Inside an oven door, two loose glass panes, each 4 mm thick and 1.9 kg, stand at a 15 mm pitch and must be held at all four corners, with the door upright or level. Their side edges are 4 mm from a steel rail wall. The wall has a 3.2 mm hole for a 4.2 mm tapping screw, midway between the panes and 12.5 mm beyond their top or bottom edge. Near the panes' mid-height the end of a 6 mm steel hinge pin stands 3.25 mm out of the wall, opposite the front pane's side edge. Each pane's edge rests on a 4 mm silicone cord, 12 mm long and squeezed by 0.5 mm, which this part must also hold. A fixed plate lies 6 mm behind the rear pane when the door is shut, the oven reaches 250 °C, and 240,000 are needed a year.

One shape for all four corners saves tools and mix-ups, so the part is symmetrical about the plane midway between the panes. It is injection moulded in PPS-GF40, which stays stiff in the heat behind an oven's inner glass.

A 3.3 mm base lies on the rail wall and leaves 0.7 mm to the panes' side edges, so the glass can grow and never meets the wall. It stops the front pane only 0.05 mm short of the hinge pin's end, though, and the rail's bending tolerance can use that up, so glass may strike steel. Before the door is made, the pin must be 0.5 mm shorter: this gives 0.55 mm, and leaves 1.5 mm of pin beyond its clip's groove. From the base rise 2 mm walls, 10 mm high, that form two slots of 4.4 mm. They cover about 9 mm of each pane. The space between the slots is open, which keeps the walls even, and the walls taper by 0.6 degrees to leave the mould.

At the end of each slot a 3.8 mm hole grips the 4 mm cord, so it stays put while the panes are slid in. The screw's 4.8 mm hole lies outside the slots, where a driver reaches it. The walls stand 2.2 mm behind the rear pane, clear of the plate.

The part in FreeCAD (millimetres):

```python
"""Pane holder. Takes a corner of the two loose panes, each on a silicone pad.

The rail wall lies at z = 0, and the plane midway between the panes at y = 0.
x = 0 is at the slots' ends, 3.5 mm beyond the panes' top or bottom edge; x runs toward the panes' mid-height.
"""

import math

import FreeCAD as App
import Part
from FreeCAD import Vector

GLASS = 4
WALL = 2
CLEAR = 4.8
PANE_PITCH = 15
PANE_SLOT = GLASS + 0.4
PAD_D = 4
PAD_HOLE = 3.8
HOLDER_SCREW, HOLDER_T = 9, 3.3

wide = PANE_PITCH + PANE_SLOT + 2 * WALL

# Half of the comb-shaped outline of the walls, from the outside to the middle
outer = wide / 2
slot_out = outer - WALL
slot_in = slot_out - PANE_SLOT
inner = slot_in - WALL

base = Part.makeBox(34, wide, HOLDER_T, Vector(-16, -outer, 0))
holes = [Part.makeCylinder(CLEAR / 2, HOLDER_T, Vector(-HOLDER_SCREW, 0, 0))]
for y in (-PANE_PITCH / 2, PANE_PITCH / 2):
    holes.append(Part.makeCylinder(PAD_HOLE / 2, HOLDER_T, Vector(PAD_D / 2, y, 0)))
base = base.cut(holes)

top = HOLDER_T + 10
draft = 10 * math.tan(math.radians(0.6))


def opening(y0, y1):
    """Space between two walls, wider toward the top, with conical corners at its closed end."""
    z_axis = Vector(0, 0, 1)
    section = Part.makePolygon([
        Vector(0, y0, HOLDER_T),
        Vector(0, y1, HOLDER_T),
        Vector(0, y1 + draft, top),
        Vector(0, y0 - draft, top),
        Vector(0, y0, HOLDER_T),
    ])
    end = Part.makePolygon([
        Vector(0, y0, HOLDER_T),
        Vector(0, y0, top),
        Vector(-draft, y0, top),
        Vector(0, y0, HOLDER_T),
    ])
    parts = [
        Part.Face(section).extrude(Vector(19, 0, 0)),
        Part.Face(end).extrude(Vector(0, y1 - y0, 0)),
    ]
    for y, angle in ((y1, 90), (y0, 180)):
        corner = Vector(0, y, HOLDER_T)
        cone = Part.makeCone(0, draft, 10, corner, z_axis, 90)
        parts.append(cone.rotated(corner, z_axis, angle))
    return parts


# The wedge narrows along y, so it is turned upright
walls = Part.makeWedge(
    -2.2, HOLDER_T, -outer, -outer + draft, -2.2 + draft,
    18, top, outer, outer - draft, 18 - draft,
).rotated(Vector(0, 0, 0), Vector(1, 0, 0), 90)
walls = walls.cut(
    opening(-slot_out, -slot_in) + opening(-inner, inner) + opening(slot_in, slot_out)
)

result = base.fuse(walls).removeSplitter()
Part.show(result)
```
